The landing gear of a survey aircraft ends in two runners, one under each leg. Each runner is this part with a rubber bumper on either end.

- It passes through a tee, 68 mm long, at the runner's middle. The tee's bore is 20.1 mm over its middle 34 mm and opens to 20.5 mm toward its mouths. An M3 bolt crosses the runner at its middle, in line with the leg, which leans 22° from upright.
- The bumpers have a 19.5 mm bore, go 23 mm onto each end and reach 10 mm past it. Unloaded, only they touch level ground; the tee clears it by 0.5 mm until the runner bends.
- The footing must be at least 500 mm long over the bumpers.
- A hard landing puts 550 N on the tee.
- It is swung up in flight at the end of a 463 mm leg by a small servo, so every gram counts.
- Wet grass and grit.
- 4,000 a year.

Resting on its two ends across a dip and loaded in the middle, the skid is a beam, and the lightest beam that fits a round bore is a thin tube. I take 20 mm drawn tube with a 1 mm wall, 532 mm long, which gives 552 mm over the bumpers.

The tee bears on the tube where its bore begins to open, 17 mm from the middle and 237 mm from the middle of a bumper's grip. From there inward the bending is greatest: 275 N × 237 mm = 65 N m. With a section modulus of 270 mm³ that is 241 MPa. It rules out soft alloys; 7075-T6 yields near 500 MPa. A thicker wall would add margin, but also weight at the far end of the leg. This tube weighs 89 g.

The one hole, 3.1 mm through both walls for the bolt, is at the middle, where the bending is full, and near the top and bottom of the tube, where the stress is highest. It cuts the section modulus to 222 mm³, which makes 294 MPa, and this hole sets the wall. A 0.6 mm wall would bring the tube down to 55 g, but leave 142 mm³ and 460 MPa at the hole, and at the hole's rim the stress would peak near 1050 MPa, twice the yield. Repeated hard landings would crack it from that rim. With 1 mm the rim still peaks near 670 MPa, so it yields a little in the first hard landing and then settles. The tube is sawn, drilled in a jig and anodised. Its ends stay plain for the bumpers, which grip by their undersize bore.

CAD program (build123d, mm):

```python
"""Skid, drawn along z from one end; the tee's bolt crosses it along x."""

from build123d import *

M3_SNUG = 3.1
SKID_WALL = 1  # set by the stress at the bolt's hole
SKID_D = 20
SKID_L = 532
ALONG_X = (0, 90, 0)


def tube(d, wall, length):
    with BuildPart() as piece:
        with BuildSketch():
            Circle(d / 2)
            Circle(d / 2 - wall, mode=Mode.SUBTRACT)
        extrude(amount=length)
    return piece.part


with BuildPart() as skid:
    add(tube(SKID_D, SKID_WALL, SKID_L))
    with Locations((0, 0, SKID_L / 2)):
        Cylinder(M3_SNUG / 2, 2 * SKID_D, rotation=ALONG_X, mode=Mode.SUBTRACT)  # for the tee's bolt

result = skid.part
```
